Closes a small servo's gear room, carries the shafts' upper ends and stops the output. Datum: output axis, case joint at z = 0, y towards the motor; mm.
- Case: 20.2 x 40.8, centred at y 10.2; round-ended recess, radius 9.43 about y 0 and 20, 0.9 deep; M1.6 threads on 16.4 x 36.8.
- Bearing 12 x 3 from z 3.3, 220 N sideways; 6 mm shaft, sealed above it by a 0.6 O-ring.
- 2 mm pins: y 11, to z 5.8, in a bush 3.22 x 1.8 with its face at z 3.15; y 20, to z 6.1.
- Gears: Ø17.1 at y 0 to z 1.1; Ø14.5 at y 11 to z 3.1; at y 20, Ø10.2 to z 1.1, Ø5.1 to 3.2, Ø3.2 to 4.9.
- Output lug 3 wide, radius 7.3, z 1.1 to 3.0: stop it 100° either side of −y at 1.78 N m.
- Horn starts at z 7.5.
- 3,000 yearly.

Everything that must line up opens downwards, so the lip, gear room and all seats are milled in one holding from 6061-T6. The outside follows, then black anodising with the seats masked.

The lip is 0.8 deep with 0.03 radial play in the case. The bearing pocket is 11.99, a light press. Above it the O-ring seat is 7.0 across, which squeezes the cord 16%; a 20 degree lead-in lets the ring in uncut.

The lug swings in a track of radius 8.5 with two flat ends. At stall it presses with 268 N on about 1.0 x 1.6 mm, or 165 MPa, below the alloy's yield of about 275.

The ceiling steps up over the taller gears. Over the motor-end pin 0.6 mm of roof remains, because a raised shield thickens the top there. The boss round the shaft ends at z 7.4, just under the horn. Four corner recesses sink the screw heads.

CAD program (CadQuery, mm):

```python
"""Top cover, in the whole servo's frame: z = 0 is under the heads of its bottom screws, the case joint is at z = 19.6 and the output axis at y = -10.2."""

import math
import cadquery as cq

WIDTH, LENGTH, HEIGHT, CORNER_R = 20.2, 40.8, 26.8, 1.6
Z_BASE = 0.2  # the bottom screws stand this much proud
Z_SPLIT = 19.6
Z_TOP, Z_SHIELD, Z_BOSS = 26.1, 26.4, Z_BASE + HEIGHT
FACE_FRONT, FACE_BACK, FACE_FRONT_W, FACE_BACK_W, FACE_BACK_R = -19.2, 17.3, 18.0, 15.2, 6  # top face, inside its 45 degree bevel
SHIELD_FRONT_R, SHIELD_BACK_R, SHIELD_BACK_Y = 7.9, 7.0, 9.0
BOSS_D = 13.6
SCREW_CLEAR = 1.8
SCREW_X, SCREW_Y = 16.4, 36.8
Z_TOP_SEAT = 22.0
TOP_RECESS_R = 2.4
FIRST_MODULE, MOTOR_PINION_TEETH, FIRST_WHEEL_TEETH = 0.3, 9, 51  # the pinion passes through the seat of the motor's bearing
OUTPUT_MODULE, THIRD_PINION_TEETH, OUTPUT_WHEEL_TEETH = 0.5, 11, 33
Y_OUTPUT = -10.2
Y_CENTRE = Y_OUTPUT + OUTPUT_MODULE * (THIRD_PINION_TEETH + OUTPUT_WHEEL_TEETH) / 2
Y_MOTOR = Y_CENTRE + FIRST_MODULE * (MOTOR_PINION_TEETH + FIRST_WHEEL_TEETH) / 2
PIN_D = 2
CENTRE_PIN_L = 11.8
BUSH_D = 3.2
BUSH_L = 1.8
SHIM_T, END_PLAY = 0.2, 0.05  # each shaft's stack is gauged, and its shim picked from 0.05 to 0.4, in steps of 0.05, to leave each gear this play
PRESS = 0.02
LEAD_IN = 0.2
Z_FIRST = 15.4
FIRST_PINION_L = 2.05
Z_SECOND = 16.45
HAT_H = 4.25
HAT_TOP = 1.5
SECOND_PINION_L = 3.6
SLEEVE_L = 1.7
Z_SECOND_PINION = Z_SECOND + HAT_H - HAT_TOP
Z_THIRD = Z_FIRST + FIRST_PINION_L + END_PLAY + SHIM_T
THIRD_PINION_L = 5.0
OUTPUT_BEARING_D, OUTPUT_BEARING_W = 12, 3
Z_OUTPUT = 16.5
POCKET_D = OUTPUT_BEARING_D - PRESS / 2
COLLAR_TOP = 6.2
RELIEF_D, RELIEF_DEPTH = 10.2, 0.2  # clears an inner ring
STOP_W = 3
STOP_ANGLE = 100
ORING_SEAT_D = 7.0
ORING_SEAT_L = 0.7
SHAFT_HOLE_D = 6.2
ORING_LEAD_L, ORING_LEAD_ANGLE = 0.3, 20  # lead-in by ISO 3601-2, wider at its mouth than the free ring; the tumbler rounds its edges
ORING_MOUTH_D = ORING_SEAT_D + 2 * ORING_LEAD_L * math.tan(math.radians(ORING_LEAD_ANGLE))
Z_UPPER_BEARING = Z_OUTPUT + COLLAR_TOP + SHIM_T
Z_UPPER_SEAT = Z_UPPER_BEARING + OUTPUT_BEARING_W
Z_ORING_SEAT = Z_UPPER_SEAT + RELIEF_DEPTH / 2
ROOM_R = 8.75
LIP_R = 9.4
LIP_H = 0.8
Z_BUSH = Z_FIRST - BUSH_L
Z_LOW_CEILING, Z_HIGH_CEILING, Z_PIN_SEAT = 21.0, Z_SECOND_PINION + SECOND_PINION_L + SLEEVE_L + END_PLAY, 25.8
Z_UPPER_BUSH = Z_THIRD + THIRD_PINION_L + END_PLAY
THIRD_ROOM_R, BEARING_WAY_R, SLEEVE_ROOM_R, PIN_CLEAR, TRACK_R, TRACK_CORNER = 7.6, 6.3, 6.2, 2.8, 8.5, 1.3
SCREWS = [(x * SCREW_X / 2, y * SCREW_Y / 2) for y in (-1, 1) for x in (-1, 1)]


def level(z, y=0):
    return cq.Workplane("XY", origin=(0, y, z))


def polar(radius, degrees):
    return radius * math.cos(math.radians(degrees)), radius * math.sin(math.radians(degrees))


def oval(radius, y0, y1, z=0):
    """A round-ended outline about the axes at y0 and y1."""
    return level(z, (y0 + y1) / 2).slot2D(y1 - y0 + 2 * radius, 2 * radius, 90)


def cylinder(d, z0, z1, y=0):
    return level(z0, y).circle(d / 2).extrude(z1 - z0)


def seat(d, z_mouth, z_floor, y=0, lead_in=LEAD_IN):
    """The room of a flat-bottomed seat with a lead-in at its mouth."""
    inward = math.copysign(lead_in, z_floor - z_mouth)
    return (
        cq.Workplane("XZ", origin=(0, y, 0))
        .polyline([(0, z_mouth), (d / 2 + lead_in, z_mouth), (d / 2, z_mouth + inward), (d / 2, z_floor), (0, z_floor)])
        .close()
        .revolve(360, (0, 0, 0), (0, 1, 0))
    )


def rounded_block(z0, z1):
    return level(z0).rect(WIDTH, LENGTH).extrude(z1 - z0).edges("|Z").fillet(CORNER_R)


def corner_recesses(radius, z0, z1):
    """The four open corners round the screw heads."""
    return (
        level(z0)
        .rarray(SCREW_X + 2 * radius, SCREW_Y + 2 * radius, 2, 2)
        .rect(4 * radius, 4 * radius)
        .extrude(z1 - z0)
        .edges("|Z")
        .fillet(radius)
    )


def stop_track():
    """The room in which the lug swings; its flat flanks meet the two flat ends."""
    lean = STOP_ANGLE - 90
    y_apex, reach = STOP_W / 2 / math.cos(math.radians(lean)), 2 * TRACK_R
    x_end, rise = polar(reach, lean)
    return (
        cq.Sketch()
        .circle(TRACK_R)
        .polygon([(0, y_apex), (x_end, y_apex + rise), (0, reach), (-x_end, y_apex + rise), (0, y_apex)], mode="s")
        .vertices(">Y")
        .fillet(TRACK_CORNER)
        .reset()
        .circle(BEARING_WAY_R)
        .clean()
    )


def bevel_outline(z):
    """Where the top cover's bevel passes the height z."""
    outline = (
        cq.Workplane("XY")
        .polyline([(-FACE_FRONT_W / 2, FACE_FRONT), (FACE_FRONT_W / 2, FACE_FRONT), (FACE_BACK_W / 2, FACE_BACK), (-FACE_BACK_W / 2, FACE_BACK)])
        .close()
        .offset2D(Z_TOP - z, "intersection")
    )
    return cq.Sketch().face(outline.val()).vertices(">Y").fillet(FACE_BACK_R + Z_TOP - z).reset()


z_lip, z_ceiling = Z_SPLIT - LIP_H, Z_UPPER_BEARING
lean = math.degrees(math.asin((SHIELD_FRONT_R - SHIELD_BACK_R) / (SHIELD_BACK_Y - Y_OUTPUT)))

# body, bevel and screw recesses
bevel = level(Z_SPLIT).placeSketch(bevel_outline(Z_SPLIT)).extrude(Z_TOP - Z_SPLIT, taper=45)
cover = (
    rounded_block(Z_SPLIT, Z_TOP)
    .intersect(bevel)
    .union(rounded_block(Z_SPLIT, Z_TOP_SEAT))
    .cut(corner_recesses(TOP_RECESS_R, Z_TOP_SEAT, Z_TOP))
    .cut(level(0).pushPoints(SCREWS).circle(SCREW_CLEAR / 2).extrude(Z_TOP))
)

# raised shield and the boss round the shaft
x_front, y_front = polar(SHIELD_FRONT_R, lean)
x_back, y_back = polar(SHIELD_BACK_R, lean)
shield = (
    level(Z_TOP)
    .moveTo(-x_front, Y_OUTPUT + y_front)
    .threePointArc((0, Y_OUTPUT - SHIELD_FRONT_R), (x_front, Y_OUTPUT + y_front))
    .lineTo(x_back, SHIELD_BACK_Y + y_back)
    .threePointArc((0, SHIELD_BACK_Y + SHIELD_BACK_R), (-x_back, SHIELD_BACK_Y + y_back))
    .close()
    .extrude(Z_SHIELD - Z_TOP)
)
boss = level(Z_SHIELD, Y_OUTPUT).circle(BOSS_D / 2).extrude(Z_BOSS - Z_SHIELD, taper=45)
cover = cover.union(shield).union(boss)

# lip that locates it in the centre case
lip = oval(LIP_R, Y_OUTPUT, Y_MOTOR, z_lip).extrude(LIP_H).faces("<Z").edges().chamfer(LEAD_IN)
cover = cover.union(lip).cut(oval(ROOM_R, Y_OUTPUT, Y_MOTOR, z_lip).extrude(Z_LOW_CEILING - z_lip))

# room for the third wheel, and the stop track
cover = cover.cut(oval(THIRD_ROOM_R, Y_CENTRE, Y_MOTOR, Z_LOW_CEILING).extrude(z_ceiling - Z_LOW_CEILING))
cover = cover.cut(level(Z_LOW_CEILING, Y_OUTPUT).placeSketch(stop_track()).extrude(z_ceiling - Z_LOW_CEILING))

# pocket round the second pinion's sleeve
cover = cover.cut(cylinder(2 * SLEEVE_ROOM_R, z_ceiling, Z_HIGH_CEILING, Y_MOTOR))

# seats of bearing, O-ring, bush and pins
cover = (
    cover.cut(seat(POCKET_D, z_ceiling, Z_UPPER_SEAT, Y_OUTPUT))
    .cut(cylinder(RELIEF_D, Z_UPPER_SEAT, Z_ORING_SEAT, Y_OUTPUT))
    .cut(cylinder(ORING_SEAT_D, Z_UPPER_SEAT, Z_ORING_SEAT + ORING_SEAT_L, Y_OUTPUT))
    .cut(cylinder(SHAFT_HOLE_D, Z_UPPER_SEAT, Z_BOSS, Y_OUTPUT))
    .cut(level(Z_ORING_SEAT, Y_OUTPUT).circle(ORING_MOUTH_D / 2).extrude(ORING_LEAD_L, taper=ORING_LEAD_ANGLE))
    .cut(seat(BUSH_D, z_ceiling, Z_UPPER_BUSH + BUSH_L, Y_CENTRE))
    .cut(cylinder(PIN_CLEAR, z_ceiling, Z_BUSH + CENTRE_PIN_L + 2 * END_PLAY, Y_CENTRE))
    .cut(seat(PIN_D, Z_HIGH_CEILING, Z_PIN_SEAT, Y_MOTOR, LEAD_IN / 2))
)

result = cover
```
